- The last wheel of a toy gearbox. It passes its torque to a bevel gear in front.
- Needed: 100,000 a year. Greased, 180 rpm.
- Datum: rear face of the front plate.
- Driving pinion: 11 teeth, module 0.4, shift +0.3, 7.2 mm off axis, from 5.15 to 0.1 mm behind the datum. Ratio 11:25.
- The gear behind on the same axis ends 5.0 mm behind the datum.
- Fixed steel pin, 1.5 mm, comes from behind and ends 1.25 mm behind the datum. It must not be able to walk out of its seat.
- Front plate: 1.5 mm thick, bore 4.9 mm.
- Bevel gear: seats 1.6 mm in front of the datum. Its cross bore has arms 1.9 mm wide and 4.8 mm across, with two pads at 4.65 mm, and is 4.55 mm deep.
- Torque: 0.077 N m at stall, about 0.13 N m in a jam.

This gear needs support at both ends: on the pin behind, and in the front plate. So wheel, 4.8 mm journal and cross stub are one acetal moulding, and the journal gets 0.1 mm of play in its bore.

The wheel has 25 teeth with a -0.3 shift and is 4.5 mm wide. At stall the teeth carry 0.077 / 0.005 = 15.4 N, or 15.4 / (4.5 x 0.4 x 0.26) = 33 MPa. A jam brings about 55 MPa, which I accept for moments only.

A solid wheel that wide would sink and lose its roundness. A ring 1.2 mm wide and 2.5 mm deep is cored from the back, leaving 1.2 mm of hub and 1.2 mm of rim under the teeth.

The bore is blind. Its floor stands 0.5 mm off the pin's end and so traps it. The stub is 4 mm long, with arms of 1.94 mm, a 0.04 mm press in the bevel gear, whose back stops on the journal's shoulder.

CAD program (CadQuery, mm):

```python
"""Output gear. z = 0 is its rear end, 4.9 mm behind the front plate's rear face; z runs forward, to the bevel gear."""

from math import acos, cos, pi, radians, sin, tan
import cadquery as cq

PRESS = 0.04  # interference of press fits
LEAD_IN = 0.3
PITCH = 9
CROSS_D, CROSS_ARM, CROSS_PLAY = 4.7, 1.8, 0.1  # a cross's size over its arms, their width, and its play in a cross bore
FINE_MODULE = 0.4
WHEEL_TEETH = 25
SHIFT = 0.3
FINE_BACKLASH = 0.08
WHEEL_TIP = 5.3
WHEEL_ROOT = 4.4
WHEEL_FOOT = 1.4
FINE_RUN = 0.1  # play of the reducer's bearings
GEAR_PIN_D = 1.5
MAIN_PIN_L = 10
MAIN_PIN_GAP = 0.5
GEAR_BORE = GEAR_PIN_D + FINE_RUN
END_FLOAT, THRUST_D, THRUST_H = 0.1, 3.2, 0.15
OUTPUT_BACK = 5.6
OUTPUT_COLLAR_D = 6.4
JOURNAL_D = 4.8
STUB_L = 4
SIDE_X = -PITCH  # axis of the shaft that the bevel gear drives; on this scale the front plate's rear face is at -16.35
SECOND_WHEEL, SECOND_PINION = 1.5, 2.9
OUTPUT_WHEEL, CORE_RING_R, CORE_RING_W = 4.5, 2.6, 1.2
MITRE_X = SIDE_X - OUTPUT_BACK - THRUST_H
HOOD_X = (-28.2, -26)
SEAT_FLOOR = 0.6
MAIN_PIN_X = HOOD_X[0] + SEAT_FLOOR
SECOND_X = HOOD_X[1] + END_FLOAT
OUTPUT_X = SECOND_X + THRUST_H + SECOND_WHEEL + SECOND_PINION + END_FLOAT


def cross(length, z=0, over=0, span=None):
    """The cross stub; over makes it wider, and span is a size over the arms of its own."""
    plane = cq.Workplane("XY", origin=(0, 0, z))
    return (
        plane.rect(2 * CROSS_D, CROSS_ARM + over).extrude(length)
        .union(cq.Workplane("XY", origin=(0, 0, z)).rect(CROSS_ARM + over, 2 * CROSS_D).extrude(length))
        .intersect(cq.Workplane("XY", origin=(0, 0, z)).circle((span or CROSS_D + over) / 2).extrude(length))
    )


def polar(r, angle):
    return r * cos(angle), r * sin(angle)


def flank(module, teeth, tip, root, backlash, shift=0, foot=1):
    """Radius and half angle along a 20 degree involute flank, from root to tip."""
    pressure = radians(20)
    base = module * teeth / 2 * cos(pressure)
    at_base = (pi / 2 + 2 * shift * tan(pressure) - backlash / 2 / module) / teeth + tan(pressure) - pressure
    start = max(base, root + 0.05)
    points = [(r, at_base - tan(acos(base / r)) + acos(base / r)) for r in (start, (start + tip) / 2, tip)]
    return [(root, foot * points[0][1]), *points]


def toothed(points, teeth, z=0):
    """A wheel's outline from one flank; the first tooth lies on +X."""
    (root, foot), step = points[0], 2 * pi / teeth
    outline = cq.Workplane("XY", origin=(0, 0, z)).moveTo(*polar(root, foot - step))
    for middle in (k * step for k in range(teeth)):
        rise = [polar(r, middle - half) for r, half in points]
        fall = [polar(r, middle + half) for r, half in reversed(points)]
        outline = (
            outline.lineTo(*rise[0]).lineTo(*rise[1]).threePointArc(rise[2], rise[3])
            .lineTo(*fall[0]).threePointArc(fall[1], fall[2]).lineTo(*fall[3])
        )
    return outline.close()


def wheel(z=0):
    return toothed(flank(FINE_MODULE, WHEEL_TEETH, WHEEL_TIP, WHEEL_ROOT, FINE_BACKLASH, -SHIFT, WHEEL_FOOT), WHEEL_TEETH, z)


shoulder = MITRE_X - OUTPUT_X
gear = (
    cq.Workplane("XY").circle(THRUST_D / 2).extrude(THRUST_H)
    .union(wheel(THRUST_H).extrude(OUTPUT_WHEEL))
    .union(cq.Workplane("XY", origin=(0, 0, THRUST_H + OUTPUT_WHEEL)).circle(OUTPUT_COLLAR_D / 2).extrude(THRUST_H))
    .union(cq.Workplane("XY", origin=(0, 0, THRUST_H)).circle(JOURNAL_D / 2).extrude(shoulder - THRUST_H))
    .union(cross(STUB_L, shoulder, CROSS_PLAY + PRESS, CROSS_D))
    .edges(">Z").chamfer(LEAD_IN)
)

# the floor of the bore keeps the main pin in its seat
gear = gear.cut(
    cq.Workplane("XY").circle(GEAR_BORE / 2).extrude(MAIN_PIN_X + MAIN_PIN_L + MAIN_PIN_GAP - OUTPUT_X)
)

# the wide wheel is cored out between hub and rim
core_h = OUTPUT_WHEEL - 2
core_top = CORE_RING_W / 2 - core_h / tan(radians(89))
core = (
    cq.Workplane("XZ")
    .polyline([
        (CORE_RING_R - CORE_RING_W / 2, THRUST_H),
        (CORE_RING_R + CORE_RING_W / 2, THRUST_H),
        (CORE_RING_R + core_top, THRUST_H + core_h),
        (CORE_RING_R - core_top, THRUST_H + core_h),
    ])
    .close()
    .revolve(360, (0, 0), (0, 1))
)
gear = gear.cut(core).faces("<Z").edges(cq.selectors.RadiusNthSelector(0)).chamfer(0.2)

result = gear
```
